Sixty removable panels a year close the sides and backs of computer cabinets. One person must be able to take a panel off for service, but not while it is locked.

The datum is the middle of the opening's lower edge, on the cabinet's outer face.

- Opening: 520 mm wide and 1,423.5 mm high, between painted posts.
- Two screw heads, 7 mm across and 4 mm high, stand on the floor of the opening, 180 mm either side and 11.5 mm in.
- Cross rails inside, three at each side and one at the rear, have their outer edges 20 mm in from the cabinet's face. The panel should close flush with that face.
- Two cam locks, 19 mm across with flats at 16 mm, sit 170 mm either side and 1,111 mm up. Their cams turn into slots in a rail.
- A 40 N pot magnet on the same rail touches the panel's inner face, 1,145 mm up. It keeps an unlocked panel from tipping out.
- The cabinet runs on 230 V. An earth wire ends on an M4 stud, welded to the panel's inner face 98.5 mm up.
- Indoor hall with dust.

Lifting decides the height. The panel is 1,421 mm high, so it has 2.5 mm of play under the top edge. The screw heads it stands over are 4 mm high. Upright and locked, it can't be raised off them; unlocked and tilted out, it can.

It is a tray of 1.2 mm DC01, 516 mm wide, which leaves 2 mm each side for paint and welding error. It weighs about 7.6 kg, a one-person lift.

A 20 mm rim on all four sides stiffens the large flat sheet. It also meets the cross rails and so sets the face flush with the posts. The lower rim has two 7.5 mm holes for the screw heads.

The lock holes are 19.3 mm with flats at 16.3 mm, so a lock can't turn with its key. All holes are cut by laser before folding. The earth stud is a separate piece that the program leaves out; it must be welded on before the panel is used. Its wire is taken off before the panel is carried away, and goes back on first.

CAD program (build123d, mm):

```python
"""Cabinet panel, lying on its outer face: y points up the cabinet, z into it.

The origin is the middle of that face, 710.5 mm above the brief's datum.
"""

from build123d import *

LOCK_D = 19
LOCK_FLATS = 16
LOCK_PLAY = 0.3
CAB_T = 1.5
PANEL_T = 1.2
CASTOR_H = 70
CASTOR_CHANNEL = (70, 40, 3)
FLOOR_Z = CASTOR_H + CASTOR_CHANNEL[1] + CAB_T
U = 44.45
RACK_Z = 123.3
DEPTH_RAIL, DEPTH_RAIL_UNITS = (40, 20), (0, 14, 25)
PANEL = (516, 1421, 20)
PANEL_PEGS = (-180, 180)
PEG_IN = 11.5
PEG_HOLE = 7.5
PANEL_LOCKS = (-170, 170)
LOCK_ROOM = 5
PANEL_LOCK_Z = RACK_Z + (DEPTH_RAIL_UNITS[2] + 0.5) * U - DEPTH_RAIL[0] / 2 - LOCK_ROOM - LOCK_D / 2
UP = (0, 0, 1)
FRONT = (0, -1, 0)
BACK = (0, 1, 0)
LEFT = (-1, 0, 0)
RIGHT = (1, 0, 0)
LOW, HIGH = (Align.CENTER, Align.CENTER, Align.MIN), (Align.CENTER, Align.CENTER, Align.MAX)


def at(point, z=UP, x=None):
    """A place at the point, with its z (and x) pointing that way."""
    return Location(Plane(point, x_dir=x, z_dir=z))


def bore(d, depth):
    Cylinder(d / 2, depth, align=HIGH, mode=Mode.SUBTRACT)


def fold(edge, length, leg, t, spread=0, angle=90):
    """Folds a leg from a sheet's edge (x outward, z through the sheet) at an inner radius of one thickness; gives the leg's far edge."""
    pivot = Axis(edge.from_local_coords((0, 0, 2 * t if angle > 0 else -t)), edge.y_dir * (-1 if angle > 0 else 1))
    root = Face.make_rect(length, t, Plane(edge.from_local_coords((0, 0, t / 2)), x_dir=edge.y_dir, z_dir=edge.x_dir))
    revolve(root, pivot, abs(angle))
    way = Axis((0, 0, 0), pivot.direction)
    bent = Plane(pivot.position + (edge.origin - pivot.position).rotate(way, abs(angle)), x_dir=edge.x_dir.rotate(way, abs(angle)), z_dir=edge.z_dir.rotate(way, abs(angle)))
    with Locations(bent):
        Box(leg, length + 2 * spread, t, align=(Align.MIN, Align.CENTER, Align.MIN))
    return Plane(bent.from_local_coords((leg, 0, 0)), x_dir=bent.x_dir, z_dir=bent.z_dir)


def rim(side, reach):
    return Plane(Vector(side) * reach, x_dir=side, z_dir=UP)


def pan(length, width, t, heights, lip=0):
    """A sheet on z = 0 with walls of these outer heights at front, back, left and right; lip turns the tops of the first two inward."""
    flat = length - 4 * t, width - 4 * t
    Box(*flat, t, align=LOW)
    for side, height in zip((FRONT, BACK, LEFT, RIGHT), heights):
        along, across = flat if side[1] else flat[::-1]
        if height:
            lipped = lip and side[1]
            top = fold(rim(side, across / 2), along, height - (4 if lipped else 2) * t, t, spread=t - 0.2)
            if lipped:
                fold(top, along, lip - 2 * t, t)


def lock_holes(points):
    with BuildSketch() as hole:
        Circle((LOCK_D + LOCK_PLAY) / 2)
        Rectangle(LOCK_FLATS + LOCK_PLAY, 2 * LOCK_D, mode=Mode.INTERSECT)
    for point in points:
        extrude(Pos(point) * hole.sketch, 2 * PANEL_T, mode=Mode.SUBTRACT)


with BuildPart() as part:
    pan(*PANEL[:2], PANEL_T, [PANEL[2]] * 4)
    lock_holes([(x, PANEL_LOCK_Z - FLOOR_Z - PANEL[1] / 2) for x in PANEL_LOCKS])
    with Locations(*[at((x, -PANEL[1] / 2, PEG_IN), FRONT) for x in PANEL_PEGS]):
        bore(PEG_HOLE, PANEL_T)

result = part.part
```
